A mobile machine carries its mains cable on a raised arm at the rear. The arm has two upright side plates, 5 mm thick, with their inner faces 72 mm apart. Design the piece that joins them along the top and front.

In side view, the plates' edge rises 68 mm vertically to a knee, then runs 340 mm rearward while climbing 100 mm. The piece should finish level with that edge. On the slope sits a radio antenna with a base 96 mm long and 70 mm wide, which needs a flat seat and has a central M20 stud.

A snagged cable can pull sideways with 500 N at the arm's far end, 357 mm behind the knee. Rain, rubble and hands all reach it. Build rate: 200 a year.

I bend it from one strip of 5 mm S235, so no seam runs across the knee, where the slope's rain runs off. The strip is 72 mm wide, fits between the side plates and is welded to both, which turns the arm into a stiff channel.

There is one bend of about 74°, with a 6 mm inside radius. The outer face follows the plates' edge.

For the antenna there is a 20.5 mm hole, 58 mm up the slope from the knee. The base then starts 10 mm from the knee, and the bend ends after about 8 mm, so the base lies flat.

Sideways, 500 N at 357 mm makes 178 N m. The strip alone, bent across its 72 mm width, would see about 41 MPa on the slope. Below the knee the same moment twists it, and there the welded sides must help. The straight edges get a 0.3 mm break. Across the two ends it is there for hands and so that the paint holds; along the sides the edges lie against the plates and are welded.

CAD program (CadQuery, mm):

```python
"""Cable arm back, drawn where it sits on the machine: x points forward, z up from the floor, and the knee lies at x = -548, z = 918."""

import math
import cadquery as cq


def polar(centre, radius, angle):
    return (centre[0] + radius * math.cos(math.radians(angle)), centre[1] + radius * math.sin(math.radians(angle)))


def heading(a, b):
    return math.degrees(math.atan2(b[1] - a[1], b[0] - a[0]))


EDGE_BREAK = 0.3  # long sheets that a hand meets are brushed before they are coated, small ones tumbled
SHORT_EDGE = 25  # shorter edges aren't picked for the break
GLAND_HOLE = 20.5
CABLE_ARM_Y = 36
CABLE_ARM_T = 5
CABLE_ARM_TOP = [(-548, 850), (-548, 918), (-888, 1018)]
BEND_R = 6  # inside the bend

foot, knee, tip = CABLE_ARM_TOP
lower, upper = heading(foot, knee), heading(knee, tip)

# The metal lies to the left of the path
inner_foot = polar(foot, CABLE_ARM_T, lower + 90)
inner_knee = polar(knee, CABLE_ARM_T / math.cos(math.radians((upper - lower) / 2)), (lower + upper) / 2 + 90)
inner_tip = polar(tip, CABLE_ARM_T, upper + 90)

# On the upper face, 58 from the knee, with its normal out of the metal
gland = polar(knee, 58, upper)
along = polar((0, 0), 1, upper + 180)
out = polar((0, 0), 1, upper - 90)
ANTENNA = cq.Plane(origin=(gland[0], 0, gland[1]), xDir=(along[0], 0, along[1]), normal=(out[0], 0, out[1]))

part = (
    cq.Workplane("XZ")
    .polyline([foot, knee, tip, inner_tip, inner_knee, inner_foot])
    .close()
    .extrude(CABLE_ARM_Y, both=True)
    .edges(cq.selectors.NearestToPointSelector((knee[0], 0, knee[1])))
    .fillet(BEND_R + CABLE_ARM_T)
    .edges(cq.selectors.NearestToPointSelector((inner_knee[0], 0, inner_knee[1])))
    .fillet(BEND_R)
)
part = part.cut(cq.Workplane(ANTENNA).circle(GLAND_HOLE / 2).extrude(CABLE_ARM_T + 1, both=True))

# The square edges round both faces of the sheet
ends = part.faces("<X or <Z").edges("|Y").vals()
sides = part.faces("|Y").edges().filter(lambda e: e.Length() > SHORT_EDGE).vals()
result = part.newObject(ends + sides).chamfer(EDGE_BREAK)
```
